Each of two small servo motors in a robot's forearm drives the wrist through a toothed belt. Design the piece that holds such a motor and lets a fitter tension its belt. Two per robot, 1,600 a year.

Datum is the motor's nominal axis, on the floor of a tray in the forearm. The tray is 79 mm high and 12 mm deep. Four M4 threads in its floor lie 17 mm each way along the belt and 31 mm each way across it. Between them is a window, 45 mm high, for the motor's body. The motor weighs 0.6 kg. It has a 40 mm square flange, a pilot 30 mm across and 2.5 mm high, and four 4.5 mm holes on a 46 mm circle at 45°. Once tensioned, the belt pulls the motor sideways with about 100 N. Allow about 2 mm of travel each way.

Tensioning means sliding the motor along the belt and locking it there. A flat plate with slots does that with no further parts. It is laser cut from 4 mm S235, tapped in a jig and zinc plated.

At 56 × 76 mm it bridges the window and keeps 1.5 mm to the tray's walls above and below. Four slots, 4.5 mm wide, lie over the M4 threads and give 2 mm each way. With 0.25 mm of play on each side of their screws, they also keep the plate square to within 1° while it slides. Four clamped screws hold a 100 N belt pull by friction with ease.

A 30.2 mm hole centres the motor's pilot. The motor's own screws go into four M4 threads in the plate. Its 4 mm gives nearly six turns of thread, so no nuts are needed behind it. Motor and plate can thus be joined on the bench and go in together.

The model, in CadQuery:

```python
"""Wrist motor plate."""

import cadquery as cq

CLEAR = {4: 4.5}

# AC servo motor 100 W 0.32 Nm, 40 flange, 24 V brake, 17-bit absolute encoder
MINI = {"pilot": 30, "pcd": 46, "screw": 4}


def motor_plate(m, thick, half, slots):
    """A plate that carries a motor, and slides on four screws to tension its belt."""
    return (
        cq.Workplane("XY")
        .rect(2 * half[0], 2 * half[1])
        .extrude(thick)
        .edges("|Z")
        .fillet(4)
        .workplane(origin=(0, 0, thick))
        .rarray(2 * slots[0], 2 * slots[1], 2, 2)
        .slot2D(4 + CLEAR[4], CLEAR[4])
        .cutThruAll()
        .workplane(origin=(0, 0, thick))
        .circle((m["pilot"] + 0.2) / 2)
        .cutThruAll()
        .workplane(origin=(0, 0, thick))
        .polarArray(m["pcd"] / 2, 45, 360, 4)
        .circle(m["screw"] / 2)
        .cutThruAll()
    )


result = motor_plate(MINI, 4, (28, 38), (17, 31))
```
